A camping pot hangs over the fire from a wire arch, which turns in two of these, one on each side. That makes 60,000 a year.

Heights are from the pot's base, radii from its axis.

- The wall is 0.5 mm titanium, outside radius 47.5 mm, and must not be pierced.
- The rim's bead overhangs the wall to radius 49.8 mm, from 107.2 mm up to 110 mm.
- The arch ends in 3 mm wire that points at the pot's axis, 104 mm up, and turns freely.
- Behind this part the wire's tip is flattened to 4.8 mm wide. It needs the space from radius 47.9 to 49.9 mm.
- The wire starts to bend away at radius 51 mm.
- Load: 15 N upward from the wire, without a lasting bend.
- Hot gas from the fire passes over it.

Welding to the wall settles the material: titanium, here 0.5 mm sheet, pressed and pierced. The foot follows the wall and takes two spot welds, 5 mm apart.

Above the foot the tab steps out 2.7 mm. Its inner face then lies at radius 50.2 mm, which clears the rim's bead by 0.4 mm and the flattened tip by 0.3 mm. The outer face at 50.7 mm stays inside the wire's bend. A 3.3 mm hole lets the 3 mm wire turn but holds back the 4.8 mm tip.

The step is also the lever: 15 N × 2.7 mm = 41 N·mm. A strip 10 mm wide and 0.5 mm thick has a section modulus of 0.42 mm³, so it sees 97 MPa, well under the 275 at which grade 2 yields when cold. Over the fire that margin shrinks: at 300 °C grade 2 yields at little over 100 MPa, so 15 N then leaves almost nothing to spare, and on a hotter tab it could leave a lasting bend. The full pot weighs about 1 kg, which puts 5 N on each side, or 32 MPa, and that holds at 300 °C too. So the tab as drawn carries the pot, but doesn't surely meet the 15 N over the fire. It must be pressed from 0.7 mm sheet, with bends of 1 mm inside radius: the section modulus grows to 0.82 mm³ and 15 N gives 50 MPa, about half the yield at 300 °C. The outer face then lies at radius 50.9 mm, still inside the wire's bend at 51 mm. The top is round about the hole, and the foot's corners have 1.5 mm radii.

The part in FreeCAD (millimetres):

```python
"""Ear. On the wall at +x, curved about the pot's axis."""

from math import cos, degrees, radians, sin
import FreeCAD as App
import Part
from FreeCAD import Vector


def polar(r, angle, z=0):
    return Vector(r * cos(radians(angle)), r * sin(radians(angle)), z)


POT_R = 47.5
SHEET = 0.5
WELD_DEPTH = 0.12
BAIL_Z = 104
EAR_W, EAR_FOOT_Z, EAR_STEP_Z, EAR_STEP, EAR_CORNER_R, EAR_BEND_R = 10, 88.5, 98, 2.7, 1.5, 0.7
EAR_HOLE, EAR_WELD_Z, EAR_WELD_PITCH, EAR_WELD_D = 3.3, 94.3, 5, 2.6
EAR_WELDS = [(side * degrees(EAR_WELD_PITCH / 2 / POT_R), EAR_WELD_Z) for side in (-1, 1)]


def weld_dents(r, places, d):
    return [
        Part.makeCone(
            d / 2 - WELD_DEPTH, d / 2 + WELD_DEPTH, 2 * WELD_DEPTH,
            polar(r - WELD_DEPTH, angle, z), polar(1, angle),
        )
        for angle, z in places
    ]


def bend(x, z, r, start, end):
    """Arc in the XZ plane about (x, z), between two angles."""
    return Part.Arc(*[
        Vector(x + r * cos(radians(a)), 0, z + r * sin(radians(a)))
        for a in (start, (start + end) / 2, end)
    ])


def ear_section(spare=0):
    inner, outer = EAR_BEND_R, EAR_BEND_R + SHEET
    foot, top = EAR_FOOT_Z - spare, BAIL_Z + EAR_W / 2 + spare
    step_r = POT_R + EAR_STEP
    low = (POT_R + outer, EAR_STEP_Z - inner)
    high = (step_r - inner, EAR_STEP_Z + outer)
    arcs = [
        bend(*low, outer, 180, 90),
        bend(*high, inner, 270, 360),
        bend(*high, outer, 360, 270),
        bend(*low, inner, 90, 180),
    ]
    foot_in, foot_out = Vector(POT_R, 0, foot), Vector(POT_R + SHEET, 0, foot)
    top_in, top_out = Vector(step_r, 0, top), Vector(step_r + SHEET, 0, top)
    curves = [
        Part.LineSegment(foot_in, arcs[0].StartPoint),
        arcs[0],
        Part.LineSegment(arcs[0].EndPoint, arcs[1].StartPoint),
        arcs[1],
        Part.LineSegment(arcs[1].EndPoint, top_in),
        Part.LineSegment(top_in, top_out),
        Part.LineSegment(top_out, arcs[2].StartPoint),
        arcs[2],
        Part.LineSegment(arcs[2].EndPoint, arcs[3].StartPoint),
        arcs[3],
        Part.LineSegment(arcs[3].EndPoint, foot_out),
        Part.LineSegment(foot_out, foot_in),
    ]
    return Part.Face(Part.Wire([c.toShape() for c in curves]))


right, left = Vector(0, EAR_W / 2, BAIL_Z), Vector(0, -EAR_W / 2, BAIL_Z)
foot_left, foot_right = Vector(0, -EAR_W / 2, EAR_FOOT_Z), Vector(0, EAR_W / 2, EAR_FOOT_Z)
outline = Part.Face(Part.Wire([
    Part.Arc(right, Vector(0, 0, BAIL_Z + EAR_W / 2), left).toShape(),
    Part.LineSegment(left, foot_left).toShape(),
    Part.LineSegment(foot_left, foot_right).toShape(),
    Part.LineSegment(foot_right, right).toShape(),
])).extrude(Vector(2 * POT_R, 0, 0))
corners = [
    e for e in outline.Edges
    if e.BoundBox.ZMax < EAR_FOOT_Z + 0.1 and e.BoundBox.XLength > POT_R
]
outline = outline.makeFillet(EAR_CORNER_R, corners)
outline = outline.cut(
    Part.makeCylinder(EAR_HOLE / 2, 2 * POT_R, Vector(0, 0, BAIL_Z), Vector(1, 0, 0))
)

ear = (
    ear_section(1)
    .revolve(Vector(0, 0, 0), Vector(0, 0, 1), 30)
    .rotated(Vector(0, 0, 0), Vector(0, 0, 1), -15)
    .common(outline)
)
for dent in weld_dents(POT_R + SHEET, EAR_WELDS, EAR_WELD_D):
    ear = ear.cut(dent)

result = ear
Part.show(result)
```
